On top of a small quadcopter's body, an opening gives access to the circuit board. This part closes it and guides the power button. Heights are from the floor; x runs to the tail and y sideways from the button's axis.

- It sits on a deck at z = 34.8, which is 0.9 mm thick. The opening runs from x = -6.5 to 27.
- The opening's edges at (0.5, ±10.5) and (17, ±8.5) are springy and give 0.35 mm outward. Slots behind them, out to y = ±12.5 and ±10.5, must be hidden.
- A notch in the deck, 5.1 wide, lies at x = -7.7 to -6.5.
- Free deck: x -7.7 to 34; half width 13.6 at the front, 13 at x = 13, 10.9 at x = 30.
- The button is 6 mm across. Its 7.6 mm flange rests at z = 37.25 and may rise 0.3.
- Propellers pass above z = 39.5.
- It comes off for repair only. 200,000 a year, in full view.

Since the deck's edges do the bending, the clips can be short and stiff: 2 mm wide, 1.05 thick, each with a barb that reaches 0.35 mm past the edge and catches 0.1 mm under the deck. I mould the cover in ABS in a cavity with a fine matt texture, because it is the face the buyer sees: the clips' roots, 2 mm wide on a wall of about 1.1, leave sink marks that polish would show. A slide on each side forms the barbs.

Barbs with level upper faces would lock under the deck, and the cover couldn't be taken off from outside for repair. So these faces slope down outward at 45°, from z = 33.9 at the clip to 33.45 at the tip, where the lead-in from below meets them. A thin blade under the rear edge then prises the cover off.

The shell tapers from its foot to a flat top at z = 38.5. Its walls are 1 to 1.4 mm thick and its top 0.95. That puts the ceiling at 37.55, exactly where the button's flange must stop. The hole is 6.2 mm, 0.1 clear all round. The foot follows the free deck and covers the slots.

A tang 1.1 mm thick hangs from the front wall into the notch and places the cover toward the nose. It narrows from 4.7 to 4 mm, so it finds its way in. Sideways it has 0.2 mm on each side, so there the clips place the cover, 0.1 mm from the opening's edges. The mould is gated under its end, where the mark is hidden and touches nothing.

Toward the tail the notch is open, so with the tang alone the cover would slide back 0.1 mm and then push on the button. A rib at y = 0 stops it at that 0.1 mm. It runs from the ceiling and the rear wall down to z = 33.9 and narrows from 0.6 to 0.5 mm, so it leaves the mould easily. Within the opening the rib's rear edge stands at x = 26.9, 0.1 short of the deck.

CAD program (build123d, mm):

```python
"""Top cover."""

import math
from functools import cache
from build123d import *

WALL = 0.9
COVER_WALL = 0.95
DRAFT = 1
PLAY = 0.1  # behind each catch and beside each guide, as much as a moulding strays
HOOD_END = -7.7
TRAY_Z = 34.8
CLIPS = [(0.5, 10.5), (17, 8.5)]
COVER_FOOT = [(30, 6.5), (27.8, 10.1), (12, 12.7), (HOOD_END + PLAY, 13.3)]
COVER_EDGE = [(28.6, 5.4), (26.9, 7.9), (12, 9.6), (HOOD_END + 1.6 * PLAY, 10.2)]
COVER_CROWN = [(27.9, 4.9), (26.3, 7), (12, 8.2), (HOOD_END + 2 * PLAY, 8.6)]
COVER_Z, COVER_BEVEL = 38.5, 0.6
CLIP_W, CLIP_T, CLIP_BARB, CLIP_NOSE = 2, 1.05, 0.35, 0.9
TANG_W, TANG_T, TANG_H, TANG_TAPER = 4, 1.1, 2.1, 10  # hangs from the front wall into a notch of the tray; the gate's vestige stands free on its end
TANG_X, TANG_Z = COVER_FOOT[-1][0], TRAY_Z - TANG_H
RIB_ROOT, RIB_TIP, RIB_L, RIB_X = 0.6, 0.5, 2, 27 - PLAY  # stands in the opening, just ahead of its rear edge at x = 27
BUTTON_D = 6


def lean(height, angle=DRAFT):
    """How far a drafted wall moves over a height."""
    return abs(height) * math.tan(math.radians(angle))


def both_sides(half):
    return half + [(x, -y) for x, y in reversed(half)]


def inset(points, by):
    """An anticlockwise outline with every side moved inward."""
    moved = []
    for before, here, after in zip(points[-1:] + points[:-1], points, points[1:] + points[:1]):
        a, b = [Vector(p[1] - q[1], q[0] - p[0]).normalized() for p, q in ((before, here), (here, after))]
        shift = (a + b) * (by / (1 + a.dot(b)))
        moved.append((here[0] + shift.X, here[1] + shift.Y))
    return moved


def layered(layers, corner=0):
    """A solid through outlines at several heights: (z, points)."""
    with BuildPart() as solid:
        for z, points in layers:
            with BuildSketch(Plane.XY.offset(z)) as layer:
                Polygon(*points, align=None)
                if corner:
                    fillet(layer.vertices(), corner)
        loft(ruled=True)
    return solid.part


def bar(plane, points, width):
    """A profile drawn on a plane and extruded evenly to both sides of it."""
    with BuildPart() as solid:
        with BuildSketch(plane):
            Polygon(*points, align=None)
        extrude(amount=width / 2, both=True)
    return solid.part


def block(x0, x1, y0, y1, z0, z1):
    with BuildPart() as solid:
        with Locations(((x0 + x1) / 2, (y0 + y1) / 2, (z0 + z1) / 2)):
            Box(abs(x1 - x0), abs(y1 - y0), abs(z1 - z0))
    return solid.part


@cache
def cover_form(depth=0.0):
    foot, edge, crown = [both_sides(half) for half in (COVER_FOOT, COVER_EDGE, COVER_CROWN)]
    if not depth:
        return layered([(TRAY_Z, foot), (COVER_Z - COVER_BEVEL, edge), (COVER_Z, crown)], 1)
    return layered([(TRAY_Z, inset(foot, 1.45 * depth)), (COVER_Z - depth, inset(edge, 1.45 * depth))], 0.5)


def tang(x0, x1):
    """The section of the cover's tang, from x0 to x1."""
    root = TANG_W / 2 + lean(TANG_H, TANG_TAPER)
    return bar(Plane.YZ.offset((x0 + x1) / 2), [(-TANG_W / 2, TANG_Z), (TANG_W / 2, TANG_Z), (root, TRAY_Z), (-root, TRAY_Z)], x1 - x0)


catch = TRAY_Z - WALL - PLAY
with BuildPart() as cover:
    add(cover_form())
    add(cover_form(COVER_WALL), mode=Mode.SUBTRACT)
    with BuildPart():  # roots of the clips
        for x, y in CLIPS:
            add(block(x - CLIP_W / 2, x + CLIP_W / 2, y - PLAY - CLIP_T, y + 4, TRAY_Z, COVER_Z))
        mirror(about=Plane.XZ)
        add(cover_form(WALL / 2), mode=Mode.INTERSECT)
    with BuildPart():  # clips; their barbs slope at 45 degrees on top, so that the cover can be prised off
        for x, y in CLIPS:
            face, back = y - PLAY, y - PLAY - CLIP_T
            add(bar(Plane.YZ.offset(x), [(back, TRAY_Z), (back, catch - CLIP_NOSE), (face, catch - CLIP_NOSE), (y + CLIP_BARB, catch - CLIP_BARB),
                                         (face, catch + PLAY), (face, TRAY_Z)], CLIP_W))
        mirror(about=Plane.XZ)
    add(tang(TANG_X, TANG_X + TANG_T))
    with BuildPart():  # the rib that keeps the cover from sliding back against the button
        front, low, top = RIB_X - RIB_L, TRAY_Z - WALL, COVER_Z - COVER_WALL + PLAY
        add(bar(Plane.XZ, [(front, low), (RIB_X, low), (RIB_X, TRAY_Z), (COVER_FOOT[0][0] - COVER_WALL, TRAY_Z), (COVER_EDGE[0][0] - COVER_WALL, top), (front, top)], 2 * RIB_ROOT))
        add(bar(Plane.YZ.offset(RIB_X), [(-RIB_TIP / 2, low), (RIB_TIP / 2, low), (RIB_ROOT / 2, top), (-RIB_ROOT / 2, top)], 4 * RIB_L), mode=Mode.INTERSECT)
    with Locations((0, 0, COVER_Z)):
        Cylinder(BUTTON_D / 2 + PLAY, 3, mode=Mode.SUBTRACT)

result = cover.part
```
